This rod carries a Scotch yoke's motion up to the displacers of a helium expander: 25 mm of stroke at 72 rpm, or 69 million strokes between overhauls. From the yoke's top face, which has a 7 mm pilot bore 3 mm deep and an M5 x 0.5 thread below it that ends 9 mm under the face, the displacer's blind hole ends 95.5 mm up; it is 10.1 mm wide, 11 mm deep, and crossed by a 4 mm pin 5 mm from its end. At mid-stroke a dry, PTFE-lined bush of 10 mm bore lies between 49.5 and 61.5 mm, with a rod seal directly above. The rod is fitted from above through the bush, and the seal is then slipped over its end. It takes 150 N lengthwise and 25 N sideways at the bush. The pin must slide out by hand for service. Make 300 a year.

Wear and straightness decide this part, since the stresses are low. It is turned from 42CrMo4; the running length is induction-hardened and ground to 9.96 mm, so that bush and seal run on a hard, smooth surface without oil.

Because it passes through the bush, nothing on it is thicker than the running diameter. With only 0.02 mm to spare all round, a sharp rim on the shoulder would scrape the bush's lining on the way through, so it has a 0.3 mm chamfer, whose edges are polished round after grinding. The lower end has a 6.98 mm pilot, ground in line with the rod, which centres it in the yoke. The shoulder sets its direction and is ground square to the rod in the same setting, since the pilot's 0.02 mm of play over the 2 mm between its undercut and its chamfer would let the rod lean by 0.68 mm at 68 mm; the M5 thread only pulls the shoulder tight. A grinding wheel leaves a radius in the corner between pilot and shoulder; one of 0.2 mm would hold the shoulder 0.14 mm off the rim of the yoke's bore, so an undercut goes 0.2 mm deep into both. Its own corners keep the turning tool's radius. A 1.1 mm relief, 4.3 mm across, lets the thread run out. There 150 N gives 150 / 14.5 mm² = 10 MPa.

With the yoke at its lowest, the bush's centre is 68 mm from the shoulder. The bending stress is at most 25 N x 68 mm / 97 mm³ = 18 MPa, or 25 N x 68 mm / 49.4 mm³ = 34 MPa on the ring from 7.38 to 9.36 mm across that undercut and chamfer leave of the shoulder, passed on by the wide shoulder rather than by the thin neck.

The cross hole is reamed 4.02 mm, a slip fit for the pin. The 0.6 mm chamfer at the top brings the end down to 8.8 mm, so the seal's lips start over it without catching. They then pass the cross hole, whose mouths would cut them if left sharp, so both are rounded by 0.3 mm and polished.

The part in FreeCAD (millimetres):

```python
"""Drive rod."""

import FreeCAD as App
import Part
from FreeCAD import Vector

RUN = 0.04  # play of running fits
NECK_FLANGE_Z = 275
CYL_FLANGE_T = 10
CYL_Z = NECK_FLANGE_Z - CYL_FLANGE_T
STROKE, END_GAP, SPIGOT_H = 25, 1.5, 6
THROW = STROKE / 2
CAP_Z = CYL_Z + SPIGOT_H + END_GAP + THROW
ROD_IN = 11
PIN_D = 4
ROD_PIN_AT = 5
AXIS_Z = 178
ROD_D = 10
ROD_PILOT = 7
ROD_PILOT_L = 2.5
ROD_UNDERCUT = 0.2  # into pilot and shoulder, where the grinding wheel leaves a radius
ROD_NECK = 4.3
ROD_NECK_L = 1.1
ROD_STUD = 8
YOKE_H = 45
DRIVE_ROD_L = CAP_Z + ROD_IN - AXIS_Z - YOKE_H / 2


def boss(d, low, high):
    return Part.makeCylinder(d / 2, high - low, Vector(0, 0, low))


def rim(body, d, z):
    return [e for e in body.Edges
            if isinstance(e.Curve, Part.Circle)
            and abs(e.Curve.Radius - d / 2) < 0.01
            and (e.Curve.Center - Vector(0, 0, z)).Length < 0.01]


def ease(body, size, *rims):
    """Chamfers the rims (diameter, z)."""
    return body.makeChamfer(size, [e for d, z in rims for e in rim(body, d, z)])


def make_rod(length, lead):
    rod = boss(ROD_D - RUN, 0, length).multiFuse([
        boss(ROD_PILOT - RUN / 2, -ROD_PILOT_L, 0),
        boss(ROD_NECK, -ROD_STUD, 0),
        boss(5, -ROD_STUD, -ROD_PILOT_L - ROD_NECK_L),
    ]).removeSplitter()
    pilot = ROD_PILOT - RUN / 2
    rod = rod.cut(boss(pilot + 2 * ROD_UNDERCUT, -ROD_UNDERCUT, ROD_UNDERCUT).cut(
        boss(pilot - 2 * ROD_UNDERCUT, -ROD_UNDERCUT, ROD_UNDERCUT)))
    rod = ease(rod, 0.3, (5, -ROD_STUD), (pilot, -ROD_PILOT_L),
               (ROD_D - RUN, 0))  # the shoulder passes the bush: polish its chamfer's edges round
    return ease(rod, lead, (ROD_D - RUN, length))


rod = make_rod(DRIVE_ROD_L, 0.6)
pin_hole = Part.makeCylinder((PIN_D + RUN / 2) / 2, 2 * ROD_D,
                             Vector(0, -ROD_D, DRIVE_ROD_L - ROD_PIN_AT),
                             Vector(0, 1, 0))  # the pin slides out by hand

rod = rod.cut(pin_hole)
mouths = [e for e in rod.Edges if abs(e.CenterOfMass.y) > ROD_D / 4]  # all other edges are centred on y = 0

result = rod.makeFillet(0.3, mouths)  # the seal's lips pass them
Part.show(result)
```
